- Lower half of a 2.5-inch solid-state drive's case. It holds the board, takes the chips' heat and carries every mounting thread.
- Datum: middle of the underside, y towards the connector end, z up.
- SFF-8201: 69.85 mm wide, 100.45 long at most. M3 holes 14 and 90.6 mm from the connector end: in the sides at z 3, and in the underside 61.72 mm across.
- Board: 66.25 × 96.6 × 1.2 mm, chip side at z 5.5. M2 screws from above at (±27.6, −46) and (±30.9, 42.4), ending at z 0.35.
- Chips hang 1.2 mm below the board: 14 × 14 mm at (−7, 20), 1.7 W; four of 12 × 18 mm at y −10, x ±7.5 and ±22.5, 0.7 W each. Pads of 3 W/mK work at 1.6 mm thickness.
- Plug: 42.4 mm wide, centred on x 4.8, from y 42.6 to the end.
- The lid's spigot enters from above, 1.6 mm inside the outline, and seats on the board at z 6.7. The lid's rim then lies at z 8.1, and must not touch the base.
- Load: 290 N along y, shared by the two left side holes.
- 300,000 a year.

Threads, heat and 300,000 pieces a year point to die-cast aluminium A380. Milling from solid would take too long per piece, and thin sheet has no depth for the side threads. The holes are drilled and tapped after casting, from below, from above and from both sides.

Walls and floor are 1.5 mm. Bosses run out into the walls round the M3 holes and the screws at the front end, so no thin webs stand alone. The side threads are tapped 3.5 mm deep, but start below a countersink of 0.3 mm and run into the underside threads after 2.5 mm, so only 2.2 mm grips all round. At 145 N a hole the mean bearing pressure there is 145 / (3 × 2.2) = 22 MPa, against a yield strength of about 160 MPa. The board rests on the four corners at z 5.5.

The chips' faces lie at z 4.3, so with 1.6 mm of pad the two pedestals end at z 2.7. They are about 1 mm larger than the chips at the top and slope outwards to the floor. The controller's pad costs 1.7 × 0.0016 / (3 × 0.000196) = 4.6 K.

A notch in the rear wall and floor takes the plug with 0.4 to 0.5 mm of play on each side.

CAD program (CadQuery, mm):

```python
"""Drive base."""

import cadquery as cq

SHORT_DRAFT, CORE_DRAFT = 1, 3  # outside and plug notch; inside
DRIVE_W = 69.85
DRIVE_L = 100.2
DRIVE_R = 2
REAR = DRIVE_L / 2
MOUNT_Y, MOUNT_Z, MOUNT_X = (REAR - 90.6, REAR - 14), 3, 61.72 / 2
MOUNTS = [(side * MOUNT_X, y) for y in MOUNT_Y for side in (-1, 1)]
MOUNT_D, MOUNT_CORE, MOUNT_LEAD, MOUNT_THREAD, MOUNT_DRILLED = 3, 2.5, 3.75, 3.5, 4.3
CASE_WALL, CASE_FILLET, BOSS_R, SEAM = 1.5, 0.8, 3, 7.9
CASE_SCREWS = [(side * x, y) for x, y in ((27.6, -46), (30.9, 42.4)) for side in (-1, 1)]
CASE_SCREW_D = 2
BOARD_Z = 5.5
CHIP_H, CONTROLLER, CONTROLLER_AT = 1.2, (14, 14), (-7, 20)
FLASH, FLASH_Y, FLASH_PITCH, FLASH_COUNT = (12, 18), -10, 15, 4
FLASH_ROW = ((FLASH_COUNT - 1) * FLASH_PITCH + FLASH[0], FLASH[1])
PAD_T = 2
PAD_SQUEEZE = 0.4
PAD_Z = BOARD_Z - CHIP_H - PAD_T + PAD_SQUEEZE
PLUG_X = 4.8
PLUG_W = 42.4
PLUG_FRONT = 42.6
PLUG_GAP = 0.2
PLUG_PLAY = 0.5
PLUG_NOTCH = ((PLUG_X - PLUG_W / 2 - PLUG_PLAY, PLUG_X + PLUG_W / 2 + PLUG_PLAY), 20, PLUG_FRONT - PLUG_GAP + 10)


def span(ends, height, at=0):
    """A rectangle between two ends."""
    return cq.Sketch().push([(sum(ends) / 2, at)]).rect(abs(ends[1] - ends[0]), height).reset()


def case_block(rim, top):
    """The outside of a half of the case, from its rim to the height top."""
    outline = cq.Sketch().rect(DRIVE_W, DRIVE_L).vertices().fillet(DRIVE_R).reset()
    return cq.Workplane("XY", origin=(0, 0, rim)).placeSketch(outline).extrude(top - rim, taper=SHORT_DRAFT)


def case_room(bosses, wall=CASE_WALL):
    """The inside of the case, round bosses that run out into the nearest corner."""
    room = cq.Sketch().rect(DRIVE_W - 2 * wall, DRIVE_L - 2 * wall)
    for x, y in bosses:
        corner = (x + (10 - BOSS_R) * x / abs(x), y + (10 - BOSS_R) * y / abs(y))
        room = room.push([corner]).rect(20, 20, mode="s").reset()
    return room.vertices().fillet(1.4).reset()


drilled = True

seam = cq.Workplane("XY", origin=(0, 0, SEAM))

# the board lies on the four corners
board_room = seam.placeSketch(case_room([])).extrude(BOARD_Z - SEAM, taper=CORE_DRAFT)
room = (
    seam.placeSketch(case_room(MOUNTS + CASE_SCREWS[:2]))
    .extrude(CASE_WALL - SEAM, taper=CORE_DRAFT)
    .faces("<Z")
    .edges()
    .fillet(CASE_FILLET)
)
base = case_block(SEAM, 0).cut(board_room).cut(room)

# pedestals take the chips' heat
for (x, y), (w, l) in ((CONTROLLER_AT, CONTROLLER), ((0, FLASH_Y), FLASH_ROW)):
    outline = cq.Sketch().rect(w + 3, l + 3).vertices().fillet(2.5).reset()
    pedestal = (
        cq.Workplane("XY", origin=(x, y, CASE_WALL))
        .placeSketch(outline)
        .extrude(PAD_Z - CASE_WALL, taper=40)
    )
    base = base.union(pedestal)

base = base.cut(seam.placeSketch(span(*PLUG_NOTCH)).extrude(-SEAM, taper=SHORT_DRAFT))

if drilled:
    underside = cq.Workplane(cq.Plane((0, 0, 0), (1, 0, 0), (0, 0, -1)))
    base = (
        base.copyWorkplane(underside)
        .pushPoints([(x, -y) for x, y in MOUNTS])
        .cskHole(MOUNT_D, MOUNT_LEAD, 90, BOARD_Z)
        .pushPoints([(x, -y) for x, y in CASE_SCREWS])
        .hole(CASE_SCREW_D, BOARD_Z)
    )
    for side in (-1, 1):
        flank = cq.Workplane(cq.Plane((side * DRIVE_W / 2, 0, MOUNT_Z), (0, 1, 0), (side, 0, 0)))
        base = (
            base.copyWorkplane(flank)
            .pushPoints([(y, 0) for y in MOUNT_Y])
            .cskHole(MOUNT_D, MOUNT_LEAD, 90, MOUNT_THREAD)
            .pushPoints([(y, 0) for y in MOUNT_Y])
            .hole(MOUNT_CORE, MOUNT_DRILLED)
        )

result = base
```
